This plate stands at the handwheel end of a hand-driven slide and holds the screw's locating bearing. Take the screw's axis and the plate's inner face as datum; the bed lies 30 mm below the axis.

- Bearing: KFL001 on the inner face, with a round rim of 38 mm and two M6 bolts 48 mm apart, level with the axis. Its rim must set the screw's position.
- A lock nut on the screw is tightened from outside with a socket spanner of 28 mm diameter.
- Bed: M6 screws come up through it at 20 and 55 mm either side of the axis. Two 5 mm dowels stand 5 mm proud at ±35 mm, pitch within ±0.04. All lie on a line 7.5 mm outside the inner face.
- Outer face: a shaft clamp with two M5 screws, 12 mm apart, 22 mm below the axis. It passes on 1.5 N m.

The screw pushes or pulls with up to 300 N. Build rate: 300 a year. Chips fall on it.

A 300 N thrust 30 mm above the bed tips the foot with only 9 N m, so a plain plate will do: 140 x 60 x 15 mm, milled from 6061-T6 in three set-ups. The dowel line then runs along the middle of its thickness.

A recess 38.1 mm across and 1.5 deep centres the bearing by its rim, with 0.3 mm of room round the ears. The 32 mm passage behind it lets the 28 mm spanner reach the lock nut.

The foot has four M6 threads, 16 mm deep. One dowel gets a reamed hole and the other a slot, 5.03 x 6 mm, because two round holes could jam on a pitch that scatters by 0.04 mm. Two M5 threads go through the plate for the clamp.

CAD program (FreeCAD, mm):

```python
"""Right end plate."""

import math
import FreeCAD as App
import Part
from FreeCAD import Vector


def row(pitch, count, y=0):
    """Evenly spaced places along x, centred on x = 0."""
    return [((k - (count - 1) / 2) * pitch, y) for k in range(count)]


def polar(radius, angle):
    return radius * math.cos(math.radians(angle)), radius * math.sin(math.radians(angle))


EDGE = 0.5  # chamfer round both faces of a plate
CORNER = 1  # radius of a plate's corners
LEAD_IN = 0.3  # chamfer of the dowel hole and slot, the bearing's recess and the passage
PITCH = {3: 0.5, 4: 0.7, 5: 0.8, 6: 1, 8: 1.25}  # ISO coarse threads
RUN_OUT = 3  # pitches of core hole under a blind thread
DOWEL_D = 5
DOWEL_DEPTH = 7
DOWEL_SLOT_L, DOWEL_SLOT_W = DOWEL_D + 1, DOWEL_D + 0.03  # for the second dowel of each pair, along the line through both
EDGE_THREAD = 16  # depth of the threads in the edges of plates
END_T = 15
AXIS_H = 30  # screw axis above the bed
END_H = 2 * AXIS_H
PASSAGE = 32  # through an end plate, for the lock nut and its socket spanner of 28
FLANGE_BOLTS = row(48, 2)
FLANGE_W = 38
FLANGE_EAR = 15
EAR_ROOT = 30
SEAT_D, SEAT_DEPTH = FLANGE_W + 0.1, 1.5  # bored recess in an end plate, which centres the flange by its round rim
SEAT_EAR_R = FLANGE_EAR / 2 + 0.3  # room for the ears
EAR_SLOPE = math.degrees(math.atan2((EAR_ROOT - FLANGE_EAR) / 2, FLANGE_BOLTS[1][0]))
X_END_W = 140
X_END_SCREWS = (-55, -20, 20, 55)
X_END_DOWELS = (-35, 35)
CLAMP_SCREWS = row(12, 2, -22)  # for the shaft clamp; tightened last, once the clamp is closed on the shaft
UP = Vector(0, 0, 1)
DOWN = Vector(0, 0, -1)
INWARD = Vector(0, 1, 0)  # from the foot into the plate


def plate(length, width, thickness):
    blank = Part.makeBox(length, width, thickness, Vector(-length / 2, -width / 2, 0))
    middle = thickness / 2
    uprights = [e for e in blank.Edges if abs(e.CenterOfMass.z - middle) < 0.01]
    blank = blank.makeFillet(CORNER, uprights)
    rims = [e for e in blank.Edges if abs(e.CenterOfMass.z - middle) > middle - 0.01]
    return blank.makeChamfer(EDGE, rims)


def tapped(part, spots, into, size, depth=None):
    """Threads from the spots in the direction into; right through the plate if no depth is given."""
    for spot in spots:
        part = part.cut(Part.makeCylinder(size / 2, depth or END_T, spot, into))
        if depth:
            core = (size - PITCH[size]) / 2
            part = part.cut(Part.makeCylinder(core, depth + RUN_OUT * PITCH[size], spot, into))
    return part


def reamed(part, spot, into, d, depth=END_T):
    part = part.cut(Part.makeCylinder(d / 2, depth, spot, into))
    return part.cut(Part.makeCone(d / 2 + LEAD_IN, d / 2, LEAD_IN, spot, into))


def slot_outline(centre, length, width):
    """Round-ended slot along x, upright in the plane of the foot."""
    r = width / 2
    u = length / 2 - r
    a = centre + Vector(-u, 0, -r)
    b = centre + Vector(u, 0, -r)
    c = centre + Vector(u, 0, r)
    d = centre + Vector(-u, 0, r)
    return Part.Wire([
        Part.LineSegment(a, b).toShape(),
        Part.Arc(b, centre + Vector(u + r, 0, 0), c).toShape(),
        Part.LineSegment(c, d).toShape(),
        Part.Arc(d, centre + Vector(-u - r, 0, 0), a).toShape(),
    ])


def dowel_slot(part, spot):
    """Clocks a piece about its first dowel, and leaves the distance between the two dowels free."""
    slot = Part.Face(slot_outline(spot, DOWEL_SLOT_L, DOWEL_SLOT_W)).extrude(INWARD * DOWEL_DEPTH)
    mouth = Part.makeLoft([
        slot_outline(spot, DOWEL_SLOT_L + 2 * LEAD_IN, DOWEL_SLOT_W + 2 * LEAD_IN),
        slot_outline(spot + INWARD * LEAD_IN, DOWEL_SLOT_L, DOWEL_SLOT_W),
    ], True, True)
    return part.cut(slot).cut(mouth)


def dowel_pair(part, spots):
    """A reamed hole and a slot, for two dowels that stand in the mating piece along the foot's x."""
    part = reamed(part, spots[0], INWARD, DOWEL_D, DOWEL_DEPTH)
    return dowel_slot(part, spots[1])


def ear_room(radius):
    """Corners of the lozenge that touches a circle of this radius about each of the bearing's bolts."""
    ear = FLANGE_BOLTS[1][0]
    x, y = polar(radius, 90 - EAR_SLOPE)
    side = [(ear + x, -y), (ear + x, y), (0, y + (ear + x) * math.tan(math.radians(EAR_SLOPE)))]
    return side + [(-u, -v) for u, v in side]


def bearing_seat(part):
    """The recess that centres a KFL001, the screw's passage and the bearing's two threads in an end plate."""
    part = reamed(part, Vector(0, 0, 0), UP, SEAT_D, SEAT_DEPTH)
    p = [Vector(x, y, 0) for x, y in ear_room(SEAT_EAR_R)]
    tip = Vector(FLANGE_BOLTS[1][0] + SEAT_EAR_R, 0, 0)
    ears = Part.Wire([
        Part.Arc(p[0], tip, p[1]).toShape(),
        Part.LineSegment(p[1], p[2]).toShape(),
        Part.LineSegment(p[2], p[3]).toShape(),
        Part.Arc(p[3], -tip, p[4]).toShape(),
        Part.LineSegment(p[4], p[5]).toShape(),
        Part.LineSegment(p[5], p[0]).toShape(),
    ])
    part = part.cut(Part.Face(ears).extrude(UP * SEAT_DEPTH))
    part = reamed(part, Vector(0, 0, SEAT_DEPTH), UP, PASSAGE)
    return tapped(part, [Vector(x, y, SEAT_DEPTH) for x, y in FLANGE_BOLTS], UP, 6)


def make_left_end_plate():
    """End plates lie about the screw's axis, the inner face on z = 0 and y pointing away from the bed."""
    end = bearing_seat(plate(X_END_W, END_H, END_T))
    end = tapped(end, [Vector(x, -AXIS_H, END_T / 2) for x in X_END_SCREWS], INWARD, 6, EDGE_THREAD)
    return dowel_pair(end, [Vector(x, -AXIS_H, END_T / 2) for x in X_END_DOWELS])


end = make_left_end_plate()
end = tapped(end, [Vector(x, y, END_T) for x, y in CLAMP_SCREWS], DOWN, 5)

result = end.removeSplitter()
Part.show(result)
```
